A 165 g toy frog hops on two feet, and this is the right one, of which 60,000 a year are needed. Measured from the floor point below the ankle, the ankle axis is 15 mm up; there a rack 5.5 mm wide plugs in, leaning 16.5° forward, with its faces 3.9 mm ahead of and 3 mm behind the axis, its end 10 mm below it along the rack, a 2.3 mm screw hole on the axis, and a notch of 1.6 × 2.1 × 2.1 mm in its lower front outer corner that tells right from left. A shin with a 5 mm bore, 4.2 mm thick, swings on the same axis between 13° and 30° above level, its inner face 7.75 mm outward of the rack's centre plane. A 2.9 × 13 mm pan head tapping screw, 5.5 mm across its head, goes in from outside along this axis. Each hop pushes 4 N down the rack, the frog's nose reaches 101 mm ahead of the ankle, and the other rack stands 38.1 mm inboard.

The foot has to keep a forward-hopping frog from tipping on its nose, so it reaches 100.5 mm ahead of the ankle and only 15 mm behind. It is 23.4 mm wide. I mould it in ABS as a hollow shell with 1.5 mm walls, open below, and three 1 mm cross ribs stiffen the long top.

The socket holds 11.4 mm of the rack with 0.1 mm of clearance a side. A small block in its corner fits the rack's notch, so the left rack won't seat. The mould's cavity forms the socket's front from above and the core forms its back from below. The leaning socket therefore needs no slide of its own.

The ankle journal is 4.8 mm across and 4.6 mm long, which leaves the shin 0.4 mm of end play under a tight screw. That screw runs on into the rack and pins it. Two round pegs stand on the heel.

The model, in CadQuery:

```python
"""Right foot."""

import math
import cadquery as cq

DRAFT = 1
FINE_DRAFT = 0.6
PLAY = 0.2  # running clearance of moulded pieces
FIT = 0.1  # a side, between moulded pieces that locate each other
SCREW_PILOT = 2.3
SCREW_RELIEF = 2.8
LEAN = 16.5
ANKLE_Z, ANKLE_BACK = 15, 21
RACK_FRONT, RACK_BACK, RACK_W, RACK_Z = 17.1, 24, 5.5, 19.05
RACK_END = -10
RACK_KEY = (1.5, 2, 2)  # a notch at its lower end fits its own foot only: across, along, wide
LINK_T = 2
PIVOT_D = 4.8
PIVOT_SEAT = 31.2
THIGH_Z = PIVOT_SEAT - PLAY - LINK_T
SHIN_Z = THIGH_Z - PLAY - LINK_T
HIP_BOSS = 7
FOOT_W, FOOT_WALL, HEEL_X, TOE_X, WELT, FOOT_LEAN, FOOT_STEP, FOOT_EDGE = 23.4, 1.5, 15, -100.5, 4.8, 2.5, 0.2, 1.8
INSTEP = [(HEEL_X, 9.3), (0, 9.5), (-12.6, 10.1), (-23, 11.1), (-36, 13), (-49, 15.6), (-62, 18.5), (-71, 20.3), (-80, 21.1), (-87.5, 20.3), (-94, 18), (-98, 15.2)]
MOUND_BASE, MOUND_TOP, MOUND_UP = (8.6, -14, 8.6, -6.2, 10), (-5, 4.4, -5.2, 4.1), 1.4  # Z, from and to in X and Y; the top is square to the rack
MOUND_EDGE, LUG_R, LUG_T = 1, 4.3, 3
HEEL_PEG_X, HEEL_PEG_Y, HEEL_PEG_D, HEEL_PEG_TOP = 10.5, 7, 4, 14
FOOT_RIBS, FOOT_RIB = [-22, -48, -74], 1
SOCKET_LOW = 3


def tan(degrees):
    return math.tan(math.radians(degrees))


def polar(r, degrees):
    return r * math.cos(math.radians(degrees)), r * math.sin(math.radians(degrees))


def post(at, d, z0, z1, draft=FINE_DRAFT):
    """A round post or hole, d across at z0; it narrows toward z1, or widens if the draft is negative."""
    high = abs(z1 - z0)
    return cq.Solid.makeCone(d / 2, d / 2 - high * tan(draft), high, cq.Vector(*at, z0), cq.Vector(0, 0, z1 - z0))


def pivot_pilot(at, mouth, root, floor):
    """The hole for a pivot's screw: the thread barely marks the thin journal, and holds in the boss behind it."""
    return [post(at, SCREW_RELIEF, mouth, root), post(at, SCREW_PILOT + 0.05, root, floor)]


def pad(x0, x1, y0, y1, z0, z1, draft=FINE_DRAFT):
    """The same for a rectangle."""
    if draft < 0:  # drawn from its wide end
        grow = abs(z1 - z0) * tan(-draft)
        return pad(x0 - grow, x1 + grow, y0 - grow, y1 + grow, z1, z0, -draft)
    base = cq.Plane(origin=((x0 + x1) / 2, (y0 + y1) / 2, z0), xDir=(1, 0, 0), normal=(0, 0, z1 - z0))
    return cq.Workplane(base).rect(x1 - x0, y1 - y0).extrude(abs(z1 - z0), taper=draft)


def rack_key():
    """The block in the corner of the foot's socket, in the rack's coordinates."""
    across, along, wide = RACK_KEY
    return pad(RACK_FRONT - 0.5, RACK_FRONT + across, RACK_END - 0.5, RACK_END + along, RACK_W / 2 - wide, RACK_W / 2 + 0.5, 0)


def corner_arc(curve, end, along, r):
    """The arc that rounds the corner at an end (0 or 1) of the instep, where a straight wall runs along the given direction.
    Returns the instep's parameter at the arc, and the arc's points on the instep, in its middle and on the wall."""
    turn = cq.Vector(0, -1, 0)
    corner, inward = curve.positionAt(end), turn.cross(along.normalized())
    near, far = curve.paramAt(end), curve.paramAt(abs(end - 0.1))
    for _ in range(60):
        u = (near + far) / 2
        on_curve = curve.positionAt(u, mode="parameter")
        centre = on_curve + turn.cross(curve.tangentAt(u, mode="parameter")) * r
        if (centre - corner).dot(inward) < r:
            near = u
        else:
            far = u
    on_wall = centre - inward * r
    middle = centre + ((on_curve + on_wall) * 0.5 - centre).normalized() * r
    return u, on_curve, middle, on_wall


def foot_profile(top, heel, toe, r):
    """The foot from the side, above the welt, with its upper corners rounded."""
    instep = cq.Edge.makeSpline([cq.Vector(x, 0, z) for x, z in top])
    heel_low, toe_low = cq.Vector(heel, 0, WELT), cq.Vector(toe, 0, WELT)
    u0, heel_top, heel_mid, heel_wall = corner_arc(instep, 0, instep.positionAt(0) - heel_low, r)
    u1, toe_top, toe_mid, toe_wall = corner_arc(instep, 1, toe_low - instep.positionAt(1), r)
    outline = cq.Wire.assembleEdges(
        [
            instep.trim(u0, u1),
            cq.Edge.makeThreePointArc(toe_top, toe_mid, toe_wall),
            cq.Edge.makeLine(toe_wall, toe_low),
            cq.Edge.makeLine(toe_low, heel_low),
            cq.Edge.makeLine(heel_low, heel_wall),
            cq.Edge.makeThreePointArc(heel_wall, heel_mid, heel_top),
        ]
    )
    return cq.Face.makeFromWires(outline)


def foot_form(wall=0):
    """The foot without its fittings; with a wall, the room under it."""
    half, heel, toe = FOOT_W / 2 - FOOT_STEP - wall, HEEL_X - FOOT_STEP - wall, TOE_X + FOOT_STEP + wall
    top = [(min(max(x, INSTEP[-1][0] + wall * 0.8), heel - WELT * tan(FOOT_LEAN)), z - wall * (0.7 if x == INSTEP[-1][0] else 1.03)) for x, z in INSTEP]
    edge = FOOT_EDGE - 0.7 * wall

    profile = foot_profile(top, heel, toe, edge + 0.3)
    right, left = (cq.Solid.extrudeLinear(profile, cq.Vector(0, y, 0)) for y in (-FOOT_W, FOOT_W))

    narrow = half - 20 * tan(FOOT_LEAN)
    sides = (
        cq.Workplane("YZ", origin=(TOE_X, 0, WELT))
        .polyline([(-half, 0), (half, 0), (narrow, 20), (-narrow, 20)])
        .close()
        .extrude(-2 * TOE_X)
    )
    welt = (
        cq.Workplane("XY", origin=((heel + toe) / 2, 0, 0))
        .placeSketch(cq.Sketch().rect(heel - toe + 2 * FOOT_STEP, 2 * (half + FOOT_STEP)).vertices().fillet(edge))
        .extrude(WELT, taper=DRAFT)
    )
    return (
        cq.Workplane(obj=right)
        .union(left)
        .intersect(sides)
        .edges()
        .filter(lambda e: abs(e.Center().y) > half / 2 and e.Center().z > WELT + 0.1)
        .fillet(edge)
        .union(welt)
    )


def on_rack(across, along):
    """A point of the rack, as X and Z of the foot."""
    c, s = polar(1, LEAN)
    x = across - ANKLE_BACK
    return x * c - along * s, x * s + along * c + ANKLE_Z


def mound():
    z, *base = MOUND_BASE
    front, back = (on_rack(ANKLE_BACK + x, MOUND_UP) for x in MOUND_TOP[:2])
    rims = [((base[0], z), (base[1], z), *base[2:], 2 * MOUND_EDGE), (front, back, *MOUND_TOP[2:], MOUND_EDGE)]
    wires = []
    for a, b, y0, y1, r in rims:
        corners = [(a[0], y0, a[1]), (b[0], y0, b[1]), (b[0], y1, b[1]), (a[0], y1, a[1])]
        wire = cq.Wire.makePolygon([cq.Vector(*p) for p in corners], close=True)
        wires.append(wire.fillet2D(r, wire.Vertices()))
    return cq.Solid.makeLoft(wires, True)


def socket_x(across, z):
    """Where a line of the rack, so far across it, passes the height z in the foot."""
    return (across - ANKLE_BACK) / math.cos(math.radians(LEAN)) + (ANKLE_Z - z) * tan(LEAN)


def socket_cut(corners, z0, z1):
    """A share of the rack's socket, from corners in X and Z; it widens from z0 toward z1."""
    half = RACK_W / 2 + FIT
    return (
        cq.Workplane("XZ", origin=(0, RACK_W, 0))
        .polyline(corners)
        .close()
        .extrude(2 * RACK_W)
        .intersect(pad(-20, 20, -half, half, z0, z1, -FINE_DRAFT))
    )


def socket_corners():
    """The foot of the socket's front wall, the top of its back wall, and the edge of the ledge that the rack stands on.
    The cavity reaches down to the ledge; behind it the core comes up."""
    end, top = on_rack(RACK_FRONT - FIT, RACK_END), on_rack(RACK_BACK + FIT, MOUND_UP)
    ledge = top[0] - 0.8 - end[0]
    return end, top, (end[0] + ledge, end[1] + ledge * tan(LEAN))


def mound_core():
    return pad(-9.5, -4.4, -3.6, 4.6, 5, 10, 8)


def heel_cores():
    return [post((HEEL_PEG_X, y), HEEL_PEG_D - 2.2, WELT, HEEL_PEG_TOP - FOOT_WALL) for y in (HEEL_PEG_Y, -HEEL_PEG_Y)]


def make_left_foot():
    front, back, half = RACK_FRONT - FIT, RACK_BACK + FIT, RACK_W / 2 + FIT
    end, top, step = socket_corners()
    outward = cq.Plane(origin=(0, 0, ANKLE_Z), xDir=(1, 0, 0), normal=(0, -1, 0)).location

    room = foot_form(FOOT_WALL)
    for x in FOOT_RIBS:
        room = room.cut(pad(x - FOOT_RIB / 2, x + FOOT_RIB / 2, -FOOT_W, FOOT_W, SOCKET_LOW, 25, -FINE_DRAFT))
    room = room.cut(pad(socket_x(front, 9) - 1.3, socket_x(back, SOCKET_LOW) + 1.2, -half - 1.2, half + 1.2, SOCKET_LOW, 12, -FINE_DRAFT))
    room = room.union(mound_core())
    for core in heel_cores():
        room = room.union(core)

    x, z = polar(LUG_R, 10)
    lug = (
        cq.Workplane("XZ", origin=(0, -half, ANKLE_Z))
        .moveTo(-x, z)
        .threePointArc((0, LUG_R), (x, z))
        .lineTo(x + 6 * tan(10), z - 6)
        .lineTo(-x - 6 * tan(10), z - 6)
        .close()
        .extrude(LUG_T)
    )
    foot = (
        foot_form()
        .union(mound())
        .union(lug)
        .union(post((0, 0), HIP_BOSS, half + LUG_T, SHIN_Z - PLAY - RACK_Z).moved(outward))
        .union(post((0, 0), PIVOT_D, SHIN_Z - PLAY - RACK_Z, PIVOT_SEAT - RACK_Z).moved(outward))
    )
    for y in (HEEL_PEG_Y, -HEEL_PEG_Y):
        foot = foot.union(post((HEEL_PEG_X, y), HEEL_PEG_D, HEEL_PEG_TOP, INSTEP[0][1] - 0.5, -DRAFT))
    foot = (
        foot.edges("%CIRCLE")
        .filter(lambda e: abs(e.radius() - HEEL_PEG_D / 2) < 0.01)
        .fillet(0.9)
        .cut(room)
        .cut(socket_cut([(socket_x(front, 20), 20), end, step, top, (top[0], 20)], end[1], 20))
        .cut(socket_cut([top, step, (step[0] - 0.1, 0), (socket_x(back, 0), 0)], top[1], 0))
    )
    key = rack_key().translate((-ANKLE_BACK, 0, 0)).rotate((0, 0, 0), (0, 0, 1), LEAN)
    foot = foot.union(key.val().moved(outward))
    for hole in pivot_pilot((0, 0), PIVOT_SEAT - RACK_Z, SHIN_Z - PLAY - RACK_Z, half - 0.2):
        foot = foot.cut(hole.moved(outward))
    return foot


left = make_left_foot()
result = left.mirror("XZ")
```
